Where two links of a robot arm meet, the steel flange of the joint's gear unit is left bare: 115 mm in diameter and 9 mm thick. It needs a coloured ring that covers its rim and brings it flush with the 122 mm links. The next link turns past, its edge 9.8 mm above the flange's seat, and must never rub. People touch the ring, and the joint may warm it by 30 K. Once the next link is off, the ring should come off by hand, without tools. The yearly need is 200.

A soft ring that is stretched over the flange needs neither screws nor adhesive, and comes off by hand. I use blue TPU, turned from seal tube, so 200 a year need no mould and the colour can't chip.

The ring is bored to 114 mm for the 115 mm flange. Warmed by 30 K, TPU of this size grows by about 115 × 0.00015 × 30 = 0.5 mm. The 1 mm of stretch is twice that, so the ring still grips when hot.

Its outside is turned to 121 mm, which the stretch brings to 122 mm, flush with the links. Turned to 122 mm, it would grow to about 123 mm and stand about 0.5 mm proud of them. The height equals the flange's 9 mm, which leaves 0.8 mm to the link that turns past. All four edges have 0.5 mm chamfers; those in the bore help it start over the flange.

CAD program (build123d, mm):

```python
"""Joint ring 25."""

from types import SimpleNamespace as Sizes
from build123d import *

LARGE = Sizes(name="large", journal=20, bearing="6804", race=32, race_w=7, race_split=23.8, coil_room=5.5, shaft_bore=16.5, tube=15, tail_bearing="6702", tail_race=21, tail_w=4, brake=50, brake_l=14,
              post=3, post_pcd=63, post_l=20, post_af=5.5, board=72, pad_r=22, loop=9, track=27, encoder=40, lead=2, lead_way=8, lead_r=28, grams=(150, 25, 14, 6, 3.4))
J25 = Sizes(size=25, ring=122, od=115, ft=9, pcd=102, n=12, m=4, body=90, depth=27.5, out_z=21, length=55.5, bore=29, shaft=35, out_d=76, out_pcd=57, out_n=12, out_m=4, in_d=42, in_pcd=35.5,
            motor=76, stack=26, coil=5, gap_d=51, rotor_bore=40, rim=2, motor_nm=2, brake="large", brake_nm=1.3, rear=LARGE, rated=87, peak=150, unit_nm=87, grams=(1428, 420, 200, 280, 165, 155))
RING_STRETCH = 1


def chamfered(*points):
    """A turned outline from corners (diameter, z) or (diameter, z, chamfer), as (radius, z)."""
    outline, plain = [], [Vector(p[0] / 2, p[1]) for p in points]
    for k, (point, at) in enumerate(zip(points, plain)):
        outline += [at + (plain[i % len(plain)] - at).normalized() * point[2] for i in (k - 1, k + 1)] if len(point) > 2 else [at]
    return [(round(p.X, 4), round(p.Y, 4)) for p in outline]


def section(outline):
    with BuildSketch(Plane.XZ) as half:
        Polygon(*outline, align=None)
    return half.sketch


def joint_ring_outline(j):
    """Soft, and stretched over the reducer's flange by twice what it grows when warm; the stretch also brings its outside flush with the links."""
    return chamfered((j.od - RING_STRETCH, 0, 0.5), (j.ring - RING_STRETCH, 0, 0.5), (j.ring - RING_STRETCH, j.ft, 0.5), (j.od - RING_STRETCH, j.ft, 0.5))


j = J25

with BuildPart() as ring:
    revolve(section(joint_ring_outline(j)), Axis.Z)

result = ring.part
```
